- Drives a loader's level axis along a fixed rack. Distances run from the reducer's flange, along its shaft.
- Shaft: 25 mm diameter, shoulder at 7 mm, end at 55 mm, with an 8 x 7 x 40 mm key and an M10 thread in its end.
- Rack: occupies 76 to 100 mm, lying on a floor at 100 mm. Module 2, 20° pressure angle, right-hand helix of 19°31'42". Its pitch line is 26.5 mm from the shaft's axis, adjustable by 1 mm.
- The part goes in through a 72 mm hole.
- Push: 470 N in normal running, 700 N at the motor's limit, in both directions.
- Open to coolant mist and chips; greased by hand.
- 150 a year.

The rack lies beyond the end of the shaft, so the teeth must sit on a long hub. The part is 91 mm long, from the shoulder to 2 mm above the floor.

A pitch radius of 26.5 mm gives 25 teeth, left hand to suit the rack. The face is 25 mm wide, and 22 mm of it meets the rack. The tip diameter of 57 mm passes the 72 mm hole.

A 32 mm well, 42 mm deep, runs in from the toothed end. It takes a washer and an M10 screw. Its floor stands 1 mm beyond the shaft's end, so the screw draws the hub firmly against the shoulder. The 44 mm hub leaves a 6 mm wall round the well.

The blank is turned from 16MnCr5, broached for the key and hobbed. Case hardening gives the teeth a hard skin against grit over a tough core, and the bore is ground afterwards.

The part in FreeCAD (millimetres):

```python
"""Pinion. Its toothed end is on z = 0, 98 mm from the reducer's flange; z runs back toward the flange, and the hub meets the shaft's shoulder at z = 91."""

import math
import FreeCAD as App
import Part
from FreeCAD import Vector

MODULE, PRESSURE_ANGLE = 2, 20
HELIX = 19 + 31 / 60 + 42 / 3600  # right hand on the rack, left hand on the pinion
BACKLASH = 0.1  # taken off the pinion's teeth
TOOTH_PITCH = math.pi * MODULE / math.cos(math.radians(HELIX))
PINION_TEETH, PINION_FACE = 25, 25
PINION_R = PINION_TEETH * TOOTH_PITCH / (2 * math.pi)
PINION_L, PINION_HUB_D = {"X": 91, "Z": 51}, 44  # X is the level axis, and this part; Z is the upright axis, whose shorter pinion isn't built here
PINION_WELL_D, PINION_WELL = 32, {"X": 42, "Z": 2}  # room for the end washer and screw
PINION_CHAMFER = 1
PINION_FILLET = 0.8
KEY_W = 8
KEY_IN_HUB = 3.3
SHAFT_D = 25
ORIGIN, UP = Vector(0, 0, 0), Vector(0, 0, 1)


def gear_outline(module, teeth, pressure, tip, root, thin):
    """Involute teeth between two radii, the first centred on +x, each thinner than its gap by twice thin."""
    radius, involute = module * teeth / 2, lambda a: math.tan(a) - a
    base = radius * math.cos(math.radians(pressure))
    half = lambda r: math.degrees((math.pi * module / 2 - thin) / (2 * radius) + involute(math.radians(pressure)) - involute(math.acos(min(base / r, 1))))
    polar = lambda r, a: Vector(r * math.cos(math.radians(a)), r * math.sin(math.radians(a)), 0)
    radii, step = [root + (tip - root) * k / 5 for k in range(6)], 360 / teeth
    right, left = Part.BSplineCurve(), Part.BSplineCurve()
    right.interpolate([polar(r, -half(r)) for r in radii])
    left.interpolate([polar(r, half(r)) for r in radii[::-1]])
    tooth = [
        right.toShape(),
        Part.Arc(polar(tip, -half(tip)), polar(tip, 0), polar(tip, half(tip))).toShape(),
        left.toShape(),
        Part.Arc(polar(root, half(root)), polar(root, step / 2), polar(root, step - half(root))).toShape(),
    ]
    return Part.Wire([edge.rotated(ORIGIN, UP, step * k) for k in range(teeth) for edge in tooth])


def pinion_twist(z):
    return -math.degrees(z * math.tan(math.radians(HELIX)) / PINION_R)


axis = "X"

tip, hub, bore, well, c = PINION_R + MODULE, PINION_HUB_D / 2, SHAFT_D / 2, PINION_WELL_D / 2, PINION_CHAMFER
length, floor = PINION_L[axis], PINION_WELL[axis]
pressure = math.degrees(math.atan(math.tan(math.radians(PRESSURE_ANGLE)) / math.cos(math.radians(HELIX))))
outline = gear_outline(TOOTH_PITCH / math.pi, PINION_TEETH, pressure, tip + 0.3, PINION_R - 1.25 * MODULE, BACKLASH)

# The outline climbs a straight spine and turns with a left-hand helix
spine = Part.Wire([Part.makeLine(ORIGIN, Vector(0, 0, PINION_FACE))])
helix = Part.Wire(Part.makeHelix(360 / abs(pinion_twist(PINION_FACE)) * PINION_FACE, PINION_FACE, 1, 0, True))
sweep = Part.BRepOffsetAPI.MakePipeShell(spine)
sweep.setAuxiliarySpine(helix, True, 0)
sweep.add(outline)
sweep.build()
sweep.makeSolid()
teeth = sweep.shape()

pinion = teeth.fuse(Part.makeCylinder(hub + 2 * PINION_FILLET, length))

# Turned blank, with its two inner corners rounded
f = PINION_FILLET
m = f * (1 - math.sqrt(0.5))  # from the corner to the middle of its arc, along x and z
outside = Part.makePolygon([Vector(x, 0, z) for x, z in (
    (well, floor - f), (well, c), (well + c, 0), (tip - c, 0), (tip, c), (tip, PINION_FACE - c), (tip - c, PINION_FACE), (hub + f, PINION_FACE))])
hub_fillet = Part.Arc(Vector(hub + f, 0, PINION_FACE), Vector(hub + m, 0, PINION_FACE + m), Vector(hub, 0, PINION_FACE + f)).toShape()
inside = Part.makePolygon([Vector(x, 0, z) for x, z in (
    (hub, PINION_FACE + f), (hub, length - c), (hub - c, length), (bore + c, length), (bore, length - c), (bore, floor), (well - f, floor))])
well_fillet = Part.Arc(Vector(well - f, 0, floor), Vector(well - m, 0, floor - m), Vector(well, 0, floor - f)).toShape()
profile = Part.Face(Part.Wire(outside.Edges + [hub_fillet] + inside.Edges + [well_fillet]))
blank = profile.revolve(ORIGIN, UP, 360)
blank = blank.rotated(ORIGIN, UP, -10.4)  # keeps the seam in the keyway, and between the teeth at both ends
pinion = pinion.common(blank)

keyway = Part.makeBox(bore + KEY_IN_HUB, KEY_W, length, Vector(0, -KEY_W / 2, 0))  # DIN 6885 keyway
pinion = pinion.cut(keyway).removeSplitter()

result = pinion
Part.show(result)
```
